On the tail of a motor shaft, this gear carries a round encoder magnet and drives a plastic idler that counts the turns. The tail is 3 mm across with a flat 1.1 mm from the axis, and is free for 2.6 mm from its end, up to a shoulder 4 mm across; the magnet, 4 mm across and 1.5 thick, must face away from the shaft with its outer face 1.7 mm beyond the shaft's end. The idler has 31 teeth of module 0.3 on an axis 8.25 mm away, and they span from 1.2 mm beyond the shaft's end to 0.8 mm back along it. Speed reaches 3,720 rpm with hardly any load, from -20 °C to a warm 80 °C, and we need 5,000 a year.

The centre distance fixes the teeth: 2 x 8.25 / 0.3 - 31 = 24. The load is only the idler's drag, so a moulded gear is enough. I choose PBT-GF30 because it hardly swells in damp air, and the magnet's place depends on it.

The teeth are 2 mm wide, thinned by 0.08 mm and cut deeper than standard, so the mesh stays free through heat, damp and moulding scatter.

A hub of 5.4 mm runs up the whole tail, stops against the shoulder and gives the bond 2.6 mm of length. The D-shaped bore, 3.1 mm with its flat at 1.15 mm, fixes the angle and leaves room for glue. At the other end a pocket 4.1 mm wide and 1 mm deep centres the magnet. It rests there on the ledge round the bore, 0.2 mm clear of the shaft, so the ledge sets its height.

The model, in build123d:

```python
"""Encoder pinion. z = 0 is the toothed face at the magnet's end, 1.2 mm beyond the shaft's end; +Z runs up the shaft."""

import math
from build123d import *

BACKLASH = 0.01
TAIL_D = 3
TAIL_FLAT = 1.1
CLIP_T = 0.4
CLIP_LAND = 0.8
SHIM_T = 1
FLOOR_T = 1.2
BOARD_GAP = 2
BOARD_T = 1
BOARD_ROOM = 5.4
HUB_LIP_T = 0.6
CLIP_ROOM_H = 2.1
CODE_MODULE = 0.3
PINION_TEETH = 24
CODE_W = 2
CODE_BACKLASH, CODE_DEDENDUM = 0.08, 1.5  # room for heat, damp and the mould's scatter
CODE_HUB_D, CODE_FILLET, CODE_BOND = 5.4, 0.4, 0.1
CODE_MAGNET_D, CODE_MAGNET_T, CODE_POCKET, CODE_GAP = 4, 1.5, 1, 1.6
CODE_POCKET_D = CODE_MAGNET_D + CODE_BOND
Z_BOARD = FLOOR_T + BOARD_GAP
Z_SLEEVE = Z_BOARD + BOARD_T
Z_CODE_MAGNET = Z_SLEEVE + CODE_GAP
Z_CODE_GEAR = Z_CODE_MAGNET + CODE_MAGNET_T - CODE_POCKET
Z_BULKHEAD = Z_SLEEVE + BOARD_ROOM
Z_HUB_REAR = Z_BULKHEAD + CLIP_ROOM_H + HUB_LIP_T
Z_CLIP = Z_HUB_REAR - SHIM_T - CLIP_T
Z_TAIL = Z_CLIP - CLIP_LAND


def polar(radius, degrees):
    return (radius * math.cos(math.radians(degrees)), radius * math.sin(math.radians(degrees)))


def tooth_flank(module, teeth, shift, thinned, addendum, dedendum):
    """Radius and half angle of an involute tooth at five places from root to tip."""
    pressure, pitch = math.radians(20), module * teeth / 2
    base, root, tip = pitch * math.cos(pressure), pitch + module * (shift - dedendum), pitch + module * (shift + addendum)
    half = (module * (math.pi / 2 + 2 * shift * math.tan(pressure)) - thinned) / (2 * pitch) + math.tan(pressure) - pressure
    first, last = (math.sqrt(max((r / base) ** 2 - 1, 0)) for r in (root, tip))
    rolls = [first + (last - first) * k / 4 for k in range(5)]
    return root, [(base * math.hypot(1, t), math.degrees(half - t + math.atan(t))) for t in rolls]


def gear_sketch(module, teeth, shift=0, thinned=BACKLASH, addendum=1, dedendum=1.25):
    """A 20 degree spur gear with a tooth on +X."""
    # the roots' fillets are left off
    root, flank = tooth_flank(module, teeth, shift, thinned, addendum, dedendum)
    (foot_r, foot), (tip_r, tip), step = flank[0], flank[-1], 360 / teeth
    with BuildLine() as tooth:
        for side in (-1, 1):
            Spline(*[polar(radius, side * angle) for radius, angle in flank])
            if foot_r > root + 0.001:
                Line(polar(root, side * foot), polar(foot_r, side * foot))
        Line(polar(tip_r, -tip), polar(tip_r, tip))
        Line(polar(root, foot), polar(root, step - foot))
    with BuildSketch() as gear:
        make_face([edge.rotate(Axis.Z, k * step) for k in range(teeth) for edge in tooth.edges()])
    return gear.sketch


UP = (Align.CENTER, Align.CENTER, Align.MIN)

with BuildPart() as pinion:
    extrude(gear_sketch(CODE_MODULE, PINION_TEETH, thinned=CODE_BACKLASH, dedendum=CODE_DEDENDUM), amount=CODE_W)
    Cylinder(CODE_HUB_D / 2, Z_TAIL - Z_CODE_GEAR, align=UP)
    fillet(pinion.edges().filter_by(GeomType.CIRCLE).sort_by(Axis.Z)[0], CODE_FILLET)
    with BuildSketch():
        Circle((TAIL_D + CODE_BOND) / 2)
        with Locations((TAIL_FLAT + CODE_BOND / 2, 0)):
            Rectangle(TAIL_D, TAIL_D, align=(Align.MIN, Align.CENTER), mode=Mode.SUBTRACT)
    extrude(amount=Z_TAIL - Z_CODE_GEAR, mode=Mode.SUBTRACT)
    Cylinder(CODE_POCKET_D / 2, CODE_POCKET, align=UP, mode=Mode.SUBTRACT)

result = pinion.part
```
